- One of five equal springs that grip a paint roller sleeve from inside and hold two end caps apart.
- Datum: mid-length, on the socket axis, which runs parallel to the roller axis 13.2 mm from it.
- Caps: open faces at ±93.25 mm, blind socket floors at ±112.25 mm.
- Sockets: 2.6 mm bore at the floor, widening to 2.9 mm at the mouth. They should grip by 0.1 mm.
- Each mouth has a radial slot, 2.7 mm wide and 9 mm deep, that lets the spring lean outward at up to 8°.
- Sleeve: 38.1 mm bore, slid on lengthwise and centred within 0.2 mm by the caps.
- Force wanted: 15 to 50 N to slide the sleeve over all five at a friction of 0.3, so 10 to 33 N radially from each.
- Thousands of sleeve changes, wet paint, rinsing.
- 500,000 a year.

The sockets settle the diameter: 2.7 mm wire is 0.1 mm tight at the floor. What remains is the bow.

Its top stands 6.1 mm above the socket axis, which puts the wire's outside at a radius of 20.7 mm. A 38.1 mm bore pushes it in by 1.6 mm. Over the 204.5 mm between slot bottoms that takes about 5 N with hinged ends and 19 N with clamped ones. I expect about 14 N, to be tested. Even clamped, the stress is only about 260 MPa, low for spring steel, so the bow returns after each sleeve.

Each end is straight for 10 mm in its socket, then ramps out at 8° through the slot. A 60 mm knee eases it into a long crown of 1,330 mm radius, so the sleeve's edge meets a slope of 3° or less.

All bends lie in one plane and both ends match, which suits a CNC wire former. Tips are chamfered 0.4 mm to find the sockets, and zinc plating resists rust.

CAD program (CadQuery, mm):

```python
"""Cage wire."""

from math import cos, radians, sin
import cadquery as cq

LEAD_IN = 0.4
SEAT_L, FLANGE_X = 230, 105
INBOARD_L, OUTBOARD_L = 19.5, 21
COVER_T = 3
WIRE_D = 2.7
CROWN_R, CROWN_ANGLE = 1330, 3
KNEE_R, RAMP_ANGLE = 60, 8
HEEL_R = 6
SOCKET_DEPTH = 19
SLOT_DEPTH = 9  # the ramp wedges in a radial slot, which keeps the bow pointing outward
COVER_X = FLANGE_X - SEAT_L + COVER_T
INBOARD_X, OUTBOARD_X = FLANGE_X - INBOARD_L, COVER_X + OUTBOARD_L
CAGE_GAP = INBOARD_X - OUTBOARD_X
CROWN, RAMP = radians(CROWN_ANGLE), radians(RAMP_ANGLE)
HALF_WIRE, END_L = CAGE_GAP / 2 + SOCKET_DEPTH, SOCKET_DEPTH - SLOT_DEPTH
RAMP_L = (HALF_WIRE - END_L - (CROWN_R - KNEE_R) * sin(CROWN) - (KNEE_R + HEEL_R) * sin(RAMP)) / cos(RAMP)

# run and rise of each bend
heel_x, heel_y = HEEL_R * sin(RAMP), HEEL_R * (1 - cos(RAMP))
knee_x, knee_y = KNEE_R * (sin(RAMP) - sin(CROWN)), KNEE_R * (cos(CROWN) - cos(RAMP))

path = (
    cq.Workplane("XY")
    .moveTo(-HALF_WIRE, 0)
    .hLine(END_L)
    .tangentArcPoint((heel_x, heel_y))
    .polarLine(RAMP_L, RAMP_ANGLE)
    .tangentArcPoint((knee_x, knee_y))
    .tangentArcPoint((2 * CROWN_R * sin(CROWN), 0))
    .tangentArcPoint((knee_x, -knee_y))
    .polarLine(RAMP_L, -RAMP_ANGLE)
    .tangentArcPoint((heel_x, -heel_y))
    .hLine(END_L)
    .wire()
)

wire = (
    cq.Workplane("YZ", origin=(-HALF_WIRE, 0, 0))
    .circle(WIRE_D / 2)
    .sweep(path)
    .faces("%PLANE")
    .edges()
    .chamfer(LEAD_IN)
)

result = wire
```
